A pick-and-place gripper holds flat, airtight parts by vacuum. This part seals between the gripper's adapter and the work, and carries the lifted load.

Depths are measured down from the adapter's flat shoulder, on its centre line:
- Stem: 4.2 mm diameter, from 0 to 2 mm.
- Head: 6 mm diameter, from 2 to 4 mm, edges rounded 0.5 mm. An air passage opens in the centre of its end.
- Work surface: 8 mm down at most, with the part at rest.

Requirements:
- Give 4.7 N of suction (vacuum times sealed area) at 0.6 bar below atmosphere, and carry that pull into the head.
- Stay within a clear spot of 12 mm diameter, with the tool up to 0.5 mm off centre.
- Seat on work tilted up to 5 degrees in any direction.
- Go on and off the adapter by hand.
- Resist wear, and leave no silicone on the work.
- Work dry, up to 50 °C.
- 100,000 a year, at low cost.

Suction of 4.7 N at 0.06 N/mm² needs about 78 mm², so the contact circle is 10 mm. The lip ends at 10.3 mm, which leaves room for the placing error.

The part must stretch over a 6 mm head, wear well and carry no silicone. I choose thermoplastic urethane of 60 Shore A. It is injection moulded, since it only has to cool and the volume pays for a split mould.

The 4 mm bore grips the 4.2 mm stem and seals. A 6 mm groove, 2 mm high, hangs on the head, and its 0.5 mm corners match the head's edges. The 8 mm collar leaves 1 mm of wall beside it.

Below, a V-shaped neck narrows to about 5.95 mm, so that the lip can tilt. The cup is 1.2 mm deep and flatter than the outer cone. The skirt therefore thins toward the lip and follows the work. A 2 mm hole carries the air. Total height is 7 mm.

CAD program (OpenSCAD, mm):

```openscad
/*
Pad. Heights run up from the lip plane; the adapter's shoulder sits on the top face, at HEIGHT.
*/

$fn = 96;
eps = 0.01;

HEIGHT = 7;
COLLAR_D = 8;
SHOULDER_Z = 3;
SHOULDER_R = 0.5;
FLANK_ANGLE = 38;  // underside of the collar, to the lip plane
NECK_Z = 2;
NECK_R = 0.4;
LIP_D = 10.3;
RIM_H = 0.15;
LAND_D = 10.2;  // outer edge of the flat sealing land
BORE_D = 4;
BORE_DEPTH = 2;
BORE_EDGE_R = 0.1;
GROOVE_D = 6;
GROOVE_H = 2;
GROOVE_R = 0.5;
CONTACT_D = 10;  // nominal suction diameter
CUP_DEPTH = 1.2;
ROOF_D = 2.5;  // a small roof leaves the skirt thick enough to fill
ROOF_R = 1;
AIR_HOLE_D = 2;
NECK_ROOT_D = COLLAR_D - 2 * (SHOULDER_Z - NECK_Z) / tan(FLANK_ANGLE);  // where flank and skirt meet
GROOVE_ROOF_Z = HEIGHT - BORE_DEPTH;
GROOVE_FLOOR_Z = GROOVE_ROOF_Z - GROOVE_H;

function unit(v) = v / norm(v);

// Arc of radius r that rounds corner b, on the way from a to c.
function fillet(a, b, c, r) =
    let (
        u = unit(a - b),
        v = unit(c - b),
        half = acos(u * v) / 2,
        centre = b + unit(u + v) * r / sin(half),
        start = b + u * r / tan(half) - centre,
        a0 = atan2(start.y, start.x),
        sweep = (180 - 2 * half) * sign(cross(b - a, c - b)),
        steps = ceil($fn * abs(sweep) / 360)
    )
    [for (i = [0 : steps])
        let (t = a0 + sweep * i / steps)
        centre + r * [cos(t), sin(t)]];

// Polygon of [x, y, corner radius] points; radius 0 keeps the corner sharp.
module rounded_polygon(points) {
    n = len(points);
    xy = [for (p = points) [p.x, p.y]];
    polygon([
        for (i = [0 : n - 1])
            each points[i].z > 0
                ? fillet(xy[(i + n - 1) % n], xy[i], xy[(i + 1) % n], points[i].z)
                : [xy[i]]
    ]);
}

// Collar, neck and skirt
module outside() {
    rotate_extrude()
        rounded_polygon([
            [0, 0, 0],
            [LAND_D / 2, 0, 0],
            [LIP_D / 2, RIM_H, 0],
            [NECK_ROOT_D / 2, NECK_Z, NECK_R],
            [COLLAR_D / 2, SHOULDER_Z, SHOULDER_R],
            [COLLAR_D / 2, HEIGHT, 0],
            [0, HEIGHT, 0],
        ]);
}

// Socket: the land snaps behind the adapter's head, which sits in the groove
module socket() {
    rotate_extrude()
        rounded_polygon([
            [0, GROOVE_FLOOR_Z, 0],
            [GROOVE_D / 2, GROOVE_FLOOR_Z, GROOVE_R],
            [GROOVE_D / 2, GROOVE_ROOF_Z, GROOVE_R],
            [BORE_D / 2, GROOVE_ROOF_Z, BORE_EDGE_R],
            [BORE_D / 2, HEIGHT + eps, 0],
            [0, HEIGHT + eps, 0],
        ]);
}

// Cup: flatter than the outer cone, so that the skirt thins toward the lip
module cup() {
    rotate_extrude()
        rounded_polygon([
            [0, -eps, 0],
            [CONTACT_D / 2, -eps, 0],
            [CONTACT_D / 2, 0, 0],
            [ROOF_D / 2, CUP_DEPTH, ROOF_R],
            [0, CUP_DEPTH, 0],
        ]);
}

difference() {
    outside();
    socket();
    cup();

    // Air hole from the socket to the cup
    translate([0, 0, -eps])
        cylinder(d = AIR_HOLE_D, h = HEIGHT + 2 * eps);
}
```
